The can of a robot's spring balancer hangs from a pin at the elbow, and this piece joins the two. Zero is the pin's axis. A spherical bearing on the pin, 62 mm outside, 22 mm wide over its outer ring, lets the can swing and tilt a little. Hubs 48 mm across clamp the bearing's inner ring from both sides, and widen to 78 and 88 mm discs at 25 and 28 mm from its middle. The can's tube begins 72 mm below the axis: 152 mm outside, 128.4 inside, with eight M6 threads on a 140 mm circle. The springs pull the can off the pin with up to 9 kN, at every stroke. We build 200 a year.

An eye on a round lid is awkward to cut from solid and easy to cast, so it is ductile iron from a sand mould, with a core through the eye.

The eye has a 52 mm radius round the 62 mm bearing. Two walls of 21 × 40 mm carry 9 kN at about 5 MPa. It is faced to 40 mm, over a 94 mm circle, so the discs beside it pass with 5 mm or more to spare. The bearing is pressed in from one side against a shoulder bored 56 mm, through which the 48 mm hub goes freely. The eye's foot spreads to 108 mm where it meets the lid. Left sharp, that inside corner would be the first place to crack under a load that comes at every stroke, so R3 runs all round it; R4 would reach into the facing cut.

A 128.1 mm spigot, 5 mm long, centres the lid in the tube. Eight M6 screws take 1.1 kN each; their heads sit on spot faces 12 mm above the joint. Off the robot the springs still push the lid off the tube with about 1.3 kN, and over 41 mm, but M6 × 25 screws hold only 13 mm of thread: undone alone, they let the lid fly. So two M6 × 80 studs with nuts 18 mm long, which stand out of the spot faces for a spanner, go into opposite holes first, and draw the lid down or let it up; the other screws are put in or taken out only while these nuts hold it shut. Two flats, 148 mm apart, give the vise its grip.

The part in build123d (millimetres):

```python
"""Balancer head."""

import math
from collections import namedtuple
from functools import cache
from build123d import *

Cut = namedtuple("Cut", "kind way level spots d depth core keep pitch turn", defaults=(6, 0, 0, 0, Location()))


def polar(radius, angle, centre=(0, 0)):
    return (centre[0] + radius * math.cos(math.radians(angle)), centre[1] + radius * math.sin(math.radians(angle)))


def ring(circle, count, start=0, centre=(0, 0)):
    return [polar(circle / 2, start + 360 * k / count, centre) for k in range(count)]


def corners(a, b, centre=(0, 0)):
    return [(centre[0] + i * a, centre[1] + j * b) for i, j in ((1, 1), (-1, 1), (-1, -1), (1, -1))]


def oblong(length, width, radius, centre=(0, 0)):
    return [(*corner, radius) for corner in corners(length / 2, width / 2, centre)]


WAYS = {"+X": (1, 0, 0), "-X": (-1, 0, 0), "+Y": (0, 1, 0), "-Y": (0, -1, 0), "+Z": (0, 0, 1), "-Z": (0, 0, -1)}
SIDES = (("+Y", 1), ("-Y", -1))  # the eye's two faces
PITCH = {3: 0.5, 4: 0.7, 5: 0.8, 6: 1, 8: 1.25, 10: 1.5, 12: 1.75, 16: 2, 20: 2.5}
CENTRE = [(0, 0)]
DRAFT = 1.5
STOCK = 4  # on cast faces that are machined
LEAD_IN = 0.8
RING_FIT = 0.04
BALL_OD = 62
BALL_RING_W = 22
BALANCER_EYE = 20
CAN_D = 152
CAN_WALL = 12
CAN_TOP = -72
CAN_CIRCLE = 140
CAN_SCREWS = 8
CAN_BORE = CAN_D - 2 * CAN_WALL + 0.4  # honed to H8 from cold-drawn tube
CAN_SPIGOT = CAN_BORE - 0.3
HEAD_DISC = [(0, CAN_TOP - 5), (CAN_D / 2, CAN_TOP - 5), (CAN_D / 2, CAN_TOP + 17, 3), (0, CAN_TOP + 24)]
HEAD_FLATS = 148  # two flats for the vise
HEAD_LUG = [(0, 0, 52), (-46, -56, 8), (46, -56, 8)]
BALL_CUTS = [*(Cut("face", way, side * BALANCER_EYE, CENTRE, 94, 8, 48) for way, side in SIDES),
             Cut("bore", "-Y", -BALANCER_EYE, CENTRE, 56, 2 * BALANCER_EYE + 1, 48),
             Cut("seat", "-Y", -BALANCER_EYE, CENTRE, BALL_OD - RING_FIT, BALANCER_EYE + BALL_RING_W / 2, 56)]
HEAD_CUTS = [Cut("face", "-Z", CAN_TOP, CENTRE, CAN_D + 24, 9, keep=CAN_SPIGOT),
             Cut("face", "+Z", CAN_TOP + 12, ring(CAN_CIRCLE, CAN_SCREWS, 22.5), 14, 8),
             Cut("hole", "-Z", CAN_TOP, ring(CAN_CIRCLE, CAN_SCREWS, 22.5), 6.6, 20), *BALL_CUTS]


def point(way, level, spot):
    """The place of a spot on the face at `level` that looks along `way`."""
    axis = "XYZ".index(way[1])
    return (*spot[:axis], level, *spot[axis:])


def facing(way, level, spot=(0, 0)):
    """A frame on that face, with its z looking out."""
    return Plane(point(way, level, spot), x_dir=(0, 1, 0) if way[1] == "X" else (1, 0, 0), z_dir=WAYS[way]).location


def rounded(points):
    """A polygon; a third number rounds that corner."""
    with BuildSketch(mode=Mode.PRIVATE) as sketch:
        with BuildLine():
            Polyline(*[p[:2] for p in points], close=True)
        make_face()
        for x, y, radius in (p for p in points if len(p) > 2):
            fillet(sketch.vertices().sort_by_distance((x, y, 0))[0], radius)
    return sketch.sketch.face()


def belt(circles):
    """The outline that runs round the circles and bends, in straight lines and arcs."""
    runs = []
    for (x0, y0, r0, *_), (x1, y1, r1, *_) in zip(circles, circles[1:] + circles[:1]):
        normal = math.degrees(math.atan2(y1 - y0, x1 - x0) - math.acos((r0 - r1) / math.hypot(x1 - x0, y1 - y0)))
        runs.append((Vector(polar(r0, normal, (x0, y0))), Vector(polar(r1, normal, (x1, y1)))))
    with BuildSketch(mode=Mode.PRIVATE) as sketch:
        with BuildLine():
            for (start, end), (onward, _) in zip(runs, runs[1:] + runs[:1]):
                Line(start, end)
                if end != onward:
                    TangentArc(end, onward, tangent=end - start)
        make_face()
        for x, y, _, radius in (c for c in circles if len(c) > 3):
            fillet(sketch.vertices().sort_by_distance((x, y, 0))[0], radius)
    return sketch.sketch.face()


def spun(profile, at=Location()):
    """A solid of revolution from (radius, z) corners."""
    with BuildPart(mode=Mode.PRIVATE) as solid:
        revolve(Plane.XZ * rounded(profile), Axis.Z)
    return at * solid.part.solid()


def drafted(face, length, way, angle=DRAFT):
    """A face drawn out along `way`, narrowing by the draft."""
    solid = Solid.extrude(face, Vector(way) * length)
    walls = [f for f in solid.faces() if abs(f.normal_at().dot(Vector(way))) < 0.5]
    return solid.draft(walls, Plane(face.center(), z_dir=way), angle) if angle else solid


def web(circles, half, edge=0, y=0, widths=None, angle=DRAFT):
    """A cast body with this side outline, `half` to each side of the parting at y, with draft and rounded edges.
    widths: (x, half width) where it tapers; three of them lie on one arc."""
    outline = Plane.XZ * belt(circles)
    with BuildPart(mode=Mode.PRIVATE) as body:
        add(drafted(outline, half, (0, 1, 0), angle))
        if widths:
            with BuildSketch():
                with BuildLine():
                    ThreePointArc(*widths) if len(widths) == 3 else Line(*widths)
                    Polyline(widths[-1], (widths[-1][0], -1), (widths[0][0], -1), widths[0])
                make_face()
            extrude(amount=1000, both=True, mode=Mode.INTERSECT)
        if edge:
            fillet(max(body.faces(), key=lambda f: f.normal_at().Y).edges(), edge)
        mirror(about=Plane.XZ)
    return Pos(0, y, 0) * body.part.solid()


def peg(spot, d, start, end, way="+Y"):
    """A plain round core."""
    return facing(way, start, spot) * Solid.make_cylinder(d / 2, abs(end - start))


def block(plan, z0, z1, edge=0, angle=DRAFT):
    """A cast body with this plan, drafted from z0 toward z1, where its edge is rounded."""
    with BuildPart(mode=Mode.PRIVATE) as body:
        add(drafted(Pos(0, 0, z0) * rounded(plan), abs(z1 - z0), (0, 0, 1 if z1 > z0 else -1), angle))
        if edge:
            fillet(body.faces().sort_by(Axis.Z)[-1 if z1 > z0 else 0].edges(), edge)
    return body.part.solid()


def tap_drill(cut):
    """Diameter and depth of the hole under a thread."""
    pitch = cut.pitch or PITCH[cut.d]
    return round(cut.d - pitch + 0.01, 1), cut.depth + 3 * pitch


def cutter(cut):
    """What one feature takes away, with its face on z = 0."""
    if isinstance(cut.d, tuple):
        return block(oblong(*cut.d), 0, cut.depth, angle=0)
    r, low = cut.d / 2, -cut.depth
    if cut.kind == "face":
        return spun([(cut.keep / 2, 0), (r, 0), (r, cut.depth), (cut.keep / 2, cut.depth)])
    if cut.kind == "tap":
        core, deep = tap_drill(cut)
        return spun([(0, 0), (r, 0), (r, low), (core / 2, low), (core / 2, -deep), (0, -deep)])
    mouth = {"seat": LEAD_IN, "sunk": (cut.core - cut.d) / 2}.get(cut.kind)
    return spun([(0, 0), *([(r + mouth, 0), (r, -mouth)] if mouth else [(r, 0)]), (r, low), (0, low - 0.3 * cut.d * (cut.kind in ("blind", "sunk")))])


def machine(cuts):
    """Takes the machined features off the part that is being built."""
    for kinds in (("face",), ("bore",), ("seat", "hole", "blind", "sunk", "ream", "dowel"), ("pilot", "tap")):
        tools = [cut.turn * facing(cut.way, cut.level, spot) * tool for cut in cuts if cut.kind in kinds for tool in [cutter(cut)] for spot in cut.spots]
        if tools:
            add(tools, mode=Mode.SUBTRACT)


def ball_room():
    return [peg((0, 0), 48, -50, 50)]


@cache
def balancer_head_skin():
    with BuildPart() as skin:
        add(spun(HEAD_DISC))
        Box(2 * CAN_D, HEAD_FLATS, 2 * CAN_D, mode=Mode.INTERSECT)
        add(web(HEAD_LUG, BALANCER_EYE + STOCK, 5))
        # the root of the eye's foot is rounded on one half, up to the parting, and mirrored
        split(bisect_by=Plane.XZ, keep=Keep.BOTTOM)
        fillet(skin.edges().sort_by_distance((0, BALANCER_EYE + STOCK, CAN_TOP + 22))[0], 3)
        mirror(about=Plane.XZ)
    return skin.part


with BuildPart() as head:
    add(balancer_head_skin())
    add(ball_room(), mode=Mode.SUBTRACT)
    machine(HEAD_CUTS)

result = head.part
```
